Top deck of a folding quadcopter's frame; 500 a year. Datum: aircraft centre, nose toward -x, mm.
- Twenty M3 posts below: (±70, ±30), (±30, ±70), (±135, ±48), (±53, ±127), (±13.5, ±143).
- Four arm brackets on the diagonals. Each has M2.5 threads at radii 132 and 154, 18.1 either side of the arm's line, and cheeks whose inner faces lie 15.7 either side.
- Between the cheeks, the arm's tail and latch stand through the deck from radius 119 outward, and swing up as the arm folds.
- Full thrust pushes each bracket's top inward with about 270 N.
- A power board, 84 square and turned 45°, lies centrally below; its plugs and fuses need reaching.
- A battery tray stands above on 4 mm spacers; its M3 screws pass through the deck into the posts at (±70, ±30).
- A battery lead with XT90 plug passes at (0, -46), in a grommet for a 26 hole and 2 wall.
- Two aerial masts on M3 screws at (-133, ±22); their leads go down between them.
- Outdoors, dry.

The load lies in the plane of the deck, so a flat sheet does the job. Four screws share 270 N at each bracket: 68 N on 2.5 × 2 mm is 14 MPa of bearing pressure, which 2 mm phenolic laminate takes. It is drilled and routed in one setting, so all the hole patterns agree.

The outline, 312 × 302 mm, runs just outside the outer posts and the brackets' tops. Each diagonal has a notch open to the rim, 31.4 mm wide between the cheeks, so the tail can swing up through it. Further in it widens, and it ends at radius 92, well clear of the latch.

A central hatch of 120 × 54 mm spans the power board's diagonal. The 26 mm hole lets the battery plug through before its split grommet goes in. A 24 × 7 mm slot between the masts takes both leads. Post holes are 3.4 mm and bracket holes 2.7 mm, for clearance. Four more M3 holes stay free.

The model, in CadQuery:

```python
"""Upper plate."""

import math
import cadquery as cq

CLEAR = {2: 2.4, 2.5: 2.9, 3: 3.4}


def four(x, y):
    return [(x, y), (-x, y), (-x, -y), (x, -y)]


PLATE_T = 2
PLATE_QUARTER = [(141, 26), (156, 37), (156, 47), (131, 88), (129, 99), (99, 129), (76, 124), (36, 145), (32, 151)]
UPPER_WINDOW = [(92, 14), (100, 30), (116, 30), (124, 15.7), (170, 15.7)]
TRAY_POSTS = four(70, 30)
PLAIN_POSTS = four(30, 70) + four(135, 48) + four(53, 127)
SPARE_HOLES = four(81, 117) + four(37, 97) + four(124, 96)
BATTERY_HOLE = (0, -46)
LEAD_GROMMET_D = 26
HATCH = (120, 54)  # under the battery tray, over the plugs and fuses of the power board
ARM_ANGLES = (225, 135, 45, 315)
HINGE_R = 160
BRACKET_TOPS = [(x, y) for x in (-28, -6) for y in (18.1, -18.1)]
LEG_ANGLES = (-90, 90)
PIVOT_R = 128
RETRACT_OUTER = [(15, 13.5), (15, -13.5)]
MAST_AT = [(-133, 22), (-133, -22)]
MAST_HOLE = (-133, 0)


def prism(points, height, r):
    """An upright prism with corners of radius r."""
    return cq.Workplane("XY").polyline(points).close().extrude(height).edges("|Z").fillet(r)


def both_sides(half):
    """The whole outline of a half that lies on +y."""
    return [(x, -y) for x, y in half] + list(reversed(half))


def spun(points, angle):
    c, s = math.cos(math.radians(angle)), math.sin(math.radians(angle))
    return [(x * c - y * s, x * s + y * c) for x, y in points]


PLATE_HALF = PLATE_QUARTER + [(-x, y) for x, y in reversed(PLATE_QUARTER)]
PLATE_OUTLINE = PLATE_HALF + [(-x, -y) for x, y in PLATE_HALF]


def at_arms(points):
    return [p for a in ARM_ANGLES for p in spun([(HINGE_R + x, y) for x, y in points], a)]


def at_legs(points):
    return [p for a in LEG_ANGLES for p in spun([(PIVOT_R + x, y) for x, y in points], a)]


LEG_POSTS = at_legs(RETRACT_OUTER)

plate = prism(PLATE_OUTLINE, PLATE_T, 3)

window = prism(both_sides(UPPER_WINDOW), PLATE_T, 4)
for angle in ARM_ANGLES:  # each arm's tail swings up through its notch
    plate = plate.cut(window.rotate((0, 0, 0), (0, 0, 1), angle))

plate = (
    plate.faces(">Z")
    .workplane(origin=(0, 0, 0))
    .pushPoints(TRAY_POSTS + PLAIN_POSTS + LEG_POSTS + MAST_AT + SPARE_HOLES[:4])
    .hole(CLEAR[3])
    .pushPoints(at_arms(BRACKET_TOPS))
    .hole(2.7)
    .pushPoints([BATTERY_HOLE])
    .hole(LEAD_GROMMET_D)  # passes an XT90 plug
    .pushPoints([MAST_HOLE])
    .slot2D(24, 7, 90)
    .cutThruAll()
)

hatch = cq.Workplane("XY").rect(*HATCH).extrude(PLATE_T).edges("|Z").fillet(10)

result = plate.cut(hatch)
```
